- Tube inside a muffler that spreads the incoming gas sideways into two chambers.
- Datum: the inner end of the inlet pipe, with heights counted upward. The pipe is 50 mm outside and 44 mm inside; the core must lap it by at least 10 mm and stay above −23 mm.
- A baffle with a 53.8 mm collar bore sits at 113.5 to 121.5 mm and divides the chambers.
- A plate closes the core at 310 mm.
- Holes on each side of the baffle: at least 2,200 mm² in all, each side.
- Bending: 160 Nm at −35 mm, falling to nothing at the baffle.
- Gas at up to 650 °C, with condensate.
- 3,000 a year.

The many holes decide the process: 1.5 mm stainless 441 (1.4509) sheet is perforated flat, rolled and seam welded. The tube is 53.4 mm outside and 50.4 mm inside, which slides over the pipe with 0.2 mm a side. It is 325 mm long, with a 15 mm lap.

All holes are 6 mm, in staggered rows. Below the baffle, seven rows of 13 give 2,570 mm². Above it, eleven wider-spaced rows of nine give 2,800 mm². Each row leaves out one hole at the seam, so no hole comes closer to the weld than about 6 mm. The ends and the baffle's seat are plain too.

At the first row, 20 mm up, the moment is about 100 Nm. With 48% of the wall cut away, the modulus is about 1,600 mm³ and the nominal stress 63 MPa.

The welds decide the steel. Plain 430 isn't stabilised, so beside the seam and the end welds it turns brittle, and hot condensate eats along its grain boundaries. In 441, titanium and niobium bind the carbon that does this harm.

CAD program (CadQuery, mm):

```python
"""Inlet core of stainless 441 (1.4509), upright; z = 0 is its lower end, 15 mm below the brief's datum.

INLET_L, INLET_CORE and the first rows in INLET_FIELDS count from the inlet pipe's outer end, 285 mm below that datum.
"""

import cadquery as cq

T = 1.5  # the usual sheet and tube wall
SLIP = 0.2  # a side, where one round piece slides over another
PIPE_R = 25
INLET_L = 285
CORE_R = PIPE_R + SLIP + T
CORE_HOLE, CORE_LAP = 6, 15
INLET_CORE = (INLET_L - CORE_LAP, 595)  # from, to
INLET_FIELDS = [(305, 7, 9, 14), (425, 11, 12, 10)]


def first_hole(pitches):
    """Degrees from the welded seam to the first hole of a field."""
    return 0.75 * 360 / pitches


start, end = INLET_CORE
hole = cq.Workplane("YZ", origin=(CORE_R, 0, 0)).circle(CORE_HOLE / 2).extrude(2 * T, both=True).val()
holes = [
    hole.moved(
        cq.Location(
            (0, 0, at - start + row * pitch),
            (0, 0, 1),
            -first_hole(pitches) - (k + row % 2 / 2) * 360 / pitches,
        )
    )
    for at, rows, pitch, pitches in INLET_FIELDS for row in range(rows) for k in range(pitches - 1)
]
core = (
    cq.Workplane("XY")
    .circle(CORE_R)
    .circle(CORE_R - T)
    .extrude(end - start)
    .cut(cq.Compound.makeCompound(holes))
)

result = core
```
